Three of these clamp a motor's resolver, which is turned by hand to its electrical null and then must never move. The datum is the housing's floor. The resolver's collar, 52.4 mm across, stands 0.04 mm above it; beyond the collar its body narrows to 48 mm and rises past the clamps.

Round the collar the floor is sunk by 0.5 mm out to a 68 mm circle. M3 threads lie on a 61 mm circle in that hollow, and a hexagon standoff, 5.5 mm across flats, screws down on each clamp at 0.5 N m. The space is dry and reaches about 100 °C. A year's output takes 3,000.

Each clamp has to bridge from the floor to the collar. I make it a thick round washer, turned from 303 bar: it works at any angle, so there is nothing to line up.

It is 12 mm across. Centred on the thread, it reaches 1.7 mm over the collar and 2.5 mm past the edge of the hollow, and still clears the resolver's body by 0.5 mm. Tightening the standoff presses both sides, and the hollow keeps the middle from touching first, so a slightly low collar is clamped too.

The standoff pulls with about 830 N. At 3 mm thick the washer stays stiff over that short bridge. The hole is 3.4 mm. Only the upper rim is chamfered, since a chamfer on the clamping face would shorten the 1.7 mm of grip.

The part in OpenSCAD (millimetres):

```openscad
// Resolver cleat. A thick washer: its outer side stands on the housing, its inner side on the resolver's collar.

$fn = 96;

EDGE = 0.3;  // broken edge
CLEAT_D = 12;
CLEAT_T = 3;
SMALL_HOLE = 3.4;
eps = 0.01;

difference() {
    union() {
        cylinder(d = CLEAT_D, h = CLEAT_T - EDGE);
        translate([0, 0, CLEAT_T - EDGE])
            cylinder(d1 = CLEAT_D, d2 = CLEAT_D - 2 * EDGE, h = EDGE);
    }
    translate([0, 0, -eps])
        cylinder(d = SMALL_HOLE, h = CLEAT_T + 2 * eps);
}
```
